Beside the turntable of our mask aligner stands an aluminium tube on which the operator can put down a wafer. Please design the top that closes this tube.

Take the tube's upper end as datum. The tube is 70 mm outside. Inside it has an M62 x 1 thread 8 mm deep, then a 2 mm runout groove, and a shoulder 10 mm down. The top must sit firmly on the tube's end and come off by hand.

Wafers are 50.8 mm across and 0.28 mm thick, and weigh about 1.3 g. They are laid on by hand, the flat pointing anywhere, and must be supported over their whole area apart from small openings. The wall of the bridge stands 56 mm from the tube's axis. The top is wiped with isopropanol, in a room at 20 to 22 °C. We need 40 a year.

The wafer weighs next to nothing, so handling and cleaning decide the shape. The top is one turned piece of stainless steel 303, which can be wiped with isopropanol and has no coating to wear off.

The disc is 90 mm across and 5 mm thick. A centred wafer has (90 − 50.8) / 2 = 19.6 mm of margin all round, so it can be laid down without aiming. The disc overhangs the tube by 10 mm, which gives fingers a rim to unscrew it by, and still clears the bridge by 11 mm.

Below it is an M62 x 1 spigot 7 mm long. It ends 3 mm short of the shoulder in the tube, so the disc seats on the tube's end. A 2 mm runout groove under the disc lets it seat fully, and a 0.7 mm chamfer starts the thread. The upper edge has a 0.5 mm chamfer. Six 4 mm holes go through, two at 8 mm radius and four at 36 mm.

CAD program (FreeCAD, mm):

```python
"""Stand top."""

import FreeCAD as App
import Part
from FreeCAD import Vector

UP = Vector(0, 0, 1)


def circle(r, z, count, start=0):
    """Evenly spaced places round the z axis."""
    return [App.Rotation(UP, start + 360 * k / count).multVec(Vector(r, 0, z)) for k in range(count)]


STAND_THREAD = 62


def turned(*profile):
    """Revolves a closed profile of (diameter, z) about the z axis."""
    points = [Vector(d / 2, 0, z) for d, z in profile]
    section = Part.Face(Part.makePolygon(points + points[:1]))
    return section.revolve(Vector(0, 0, 0), UP, 360)


pitch = 1
lead_in = 0.7
relief = STAND_THREAD - 1.5 * pitch

piece = turned(
    (0, -7),
    # Chamfers the end of the shank
    (STAND_THREAD - 2 * lead_in, -7),
    (STAND_THREAD, -7 + lead_in),
    # The groove in which an outside thread runs out.
    (STAND_THREAD, -2),
    (relief, -2),
    (relief, 0),
    (90, 0),
    (90, 4.5),
    (89, 5),
    (0, 5),
)

holes = [Part.makeCylinder(4 / 2, 12, place) for place in circle(8, -7, 2, 120) + circle(36, -7, 4, 30)]

result = piece.cut(holes)
Part.show(result)
```
